- Mounts a small diaphragm pump in a plastic case and keeps its shaking away from the case.
- Datum: the motor's axis, lying level.
- Pump: 62 g. The motor is 24.4 mm across and 31 mm long, with terminals at its free end. The pump head at the other end rests on foam.
- Case: two bosses, 18.5 mm to either side of the axis, with seats 1 mm below it. A 4.2 mm collar rises 1.7 mm from each seat and stops a screw with a 7.5 mm washer.
- The floor lies 15 mm below the axis.
- Motion: an eccentric shakes the pump at motor speed, for the length of each session.
- One per unit, 30,000 a year.

Shaking is what matters here, so nothing hard may join pump and case. A rubber tube with two ears does the clamping and the damping in one piece.

The tube is 22 mm long, which leaves the motor's terminals free. Its bore is 23.8 mm for a 24.4 mm motor; the 2.5 % stretch grips the pump without a clamp. Outside it measures 28.4 mm, and about 28.9 mm once stretched over the motor, so it hangs about 0.5 mm clear of the floor.

The ears are 2 mm thick and 10 mm wide, level with the axis. Their 4.4 mm holes fit over the collars. The washers stop on the collars after squeezing the rubber by 0.3 mm: enough to hold it, while the ears stay soft however hard the screws are turned.

The sleeve is pressed from solid rubber round a mandrel. The 62 g pump weighs only 0.6 N, so the ears need no insert.

CAD program (CadQuery, mm):

```python
"""Pump sleeve. Hangs the pump on two rubber ears."""

import cadquery as cq

PUMP_MOTOR = (24.4, 31)
SLEEVE_LENGTH = 22
SLEEVE_WALL = 2
SLEEVE_GRIP = 0.3
SLEEVE_EARS = 18.5
EAR_COLLAR = 4.2

ears = (
    cq.Workplane("XY")
    .slot2D(2 * SLEEVE_EARS + 10, 10, 90)
    .pushPoints([(0, -SLEEVE_EARS), (0, SLEEVE_EARS)])
    .circle(EAR_COLLAR / 2 + 0.1)
    .extrude(SLEEVE_WALL / 2, both=True)
)
sleeve = (
    cq.Workplane("YZ")
    .circle(PUMP_MOTOR[0] / 2 + SLEEVE_WALL)
    .extrude(SLEEVE_LENGTH / 2, both=True)
)
bore = (
    cq.Workplane("YZ")
    .circle(PUMP_MOTOR[0] / 2 - SLEEVE_GRIP)
    .extrude(SLEEVE_LENGTH / 2, both=True)
)

result = ears.union(sleeve).cut(bore)
```
